- Job: carry two battery packs above the electronics of a line-stringing drone.
- Datum: the deck's centre, x forward, y to the side.
- Packs: 165 × 65 × 50 mm, 1.1 kg each, long side along x, centred at y = ±63.5 mm. Each lies on 4 mm foam.
- Each pack is held by its own 18 × 1.4 mm strap, looped round its 65 mm width and under the deck. The crew changes packs without tools.
- Support: four 6 mm posts with M3 threads at x = ±32, y = ±90 mm. Nothing may stand proud under the packs.
- The flight controller's top lies 10.5 mm below the deck.
- Load: three times the packs' weight at landing, 32 N each.
- Outdoors, with dew and dust. Every gram counts.
- 200 a year.

A flat plate does this job, so I laser-cut it from 2 mm 6061-T6 and anodise it. It measures 192 × 76 mm: long enough to reach the packs' outer sides, and wide enough to leave 6 mm from the post screws to each edge.

The screws are countersunk. Their countersinks are 1.76 mm deep, which 2 mm sheet just allows.

Two 24 × 6 mm slots at y = ±31 mm pass the straps at the packs' inner sides. Each strap then closes round the deck's end, so no outer slot is needed.

Three 36 × 30 mm windows save weight. At an outer window 40 mm of width remains. A pack's 32 N acts 26.5 mm from the screws: 32 × 26.5 / 26.7 mm³ = 32 MPa, far below yield.

The model, in CadQuery:

```python
"""Deck."""

import cadquery as cq

PLATE_T = 2
M3_CLEAR = 3.2
M3_SUNK_D = 6.72  # the head of ISO 10642
DECK_L, DECK_W, DECK_CORNER = 192, 76, 6
POST_GRID = (64, 180)
STRAP_SLOT_Y = 31
STRAP_SLOT = (24, 6)
DECK_WINDOW, DECK_WINDOWS = (36, 30), (-66, 0, 66)

windows = (
    cq.Workplane("XY")
    .pushPoints([(0, y) for y in DECK_WINDOWS])
    .rect(*DECK_WINDOW)
    .extrude(PLATE_T)
    .edges("|Z")
    .fillet(DECK_CORNER)
)

deck = (
    cq.Workplane("XY")
    .rect(DECK_W, DECK_L)
    .extrude(PLATE_T)
    .edges("|Z")
    .fillet(DECK_CORNER)
    .cut(windows)
)
deck = (
    deck.workplane(offset=PLATE_T, origin=(0, 0, 0))
    if False
    else deck
)

slots = (
    cq.Workplane("XY")
    .pushPoints([(0, -STRAP_SLOT_Y), (0, STRAP_SLOT_Y)])
    .slot2D(*STRAP_SLOT)
    .extrude(PLATE_T)
)

result = (
    deck.cut(slots)
    .faces(">Z")
    .workplane(origin=(0, 0, PLATE_T))
    .rarray(*POST_GRID, 2, 2)
    .cskHole(M3_CLEAR, M3_SUNK_D, 90)
)
```
